A pickup senses focus error by the shape of the spot on its four-cell detector, and this small lens has to make the spot stretch along one diagonal or the other as focus is lost. Light converges on the detector from a 3.6 mm beam 21.3 mm away, so it is only about 0.4 mm wide where the lens stands, within 3 mm ahead of the detector's face. Seen from the incoming light, the image of the track leans 30° clockwise from upright. The lens is pushed up from below into a plastic block 7 mm wide, whose roof is 4 mm above the beam's axis, and a cover closes the block 4 mm below the axis. It must go in one way only. Quantity: 1,000,000 a year.

Stretching the spot along a diagonal takes power in one direction only, so one face is a cylinder of 3 mm radius and the other is flat. In acrylic that gives a focal length of 3/0.49 = 6.1 mm across the cylinder. Its axis must lie 45° from the track's image, and with the image leaning 30° clockwise this puts it 15° anticlockwise from upright.

The optical zone is 1.8 mm across, much wider than the beam, so small errors of position don't clip it. It is 1.2 mm thick at the ridge.

A round lens could turn in its seat and spoil the angle. This one has a flat flange, 3 mm wide, 5.4 mm long and 1 mm thick, whose straight sides hold the angle and whose top sets the height. One upper corner is cut off, so the lens can't go in back to front. The long lower end gives a grip for fitting, and the moulding gate sits there, away from the light.

CAD program (CadQuery, mm):

```python
"""Sensor lens. Its cylinder lies at 45 degrees to the track's image, so that the spot stretches along a diagonal out of focus."""

import cadquery as cq

BEAM_ANGLE = -30
SENSOR_D, SENSOR_T, SENSOR_R = 1.8, 1.2, 3  # a spot of 0.06 on the detector
SENSOR_FLANGE, SENSOR_FLANGE_T = [(-1.5, -3.6), (1.5, -3.6), (1.5, 1.8), (-0.6, 1.8), (-1.5, 0.9)], 1

surface = (
    cq.Workplane("XZ", origin=(0, 0, SENSOR_T - SENSOR_R))
    .circle(SENSOR_R)
    .extrude(SENSOR_D, both=True)
    .rotate((0, 0, 0), (0, 0, 1), 45 + BEAM_ANGLE)
)
flange = cq.Workplane("XY").polyline(SENSOR_FLANGE).close().extrude(SENSOR_FLANGE_T)

lens = (
    cq.Workplane("XY")
    .circle(SENSOR_D / 2)
    .extrude(2 * SENSOR_T)
    .intersect(surface)
    .union(flange)
)

result = lens
```
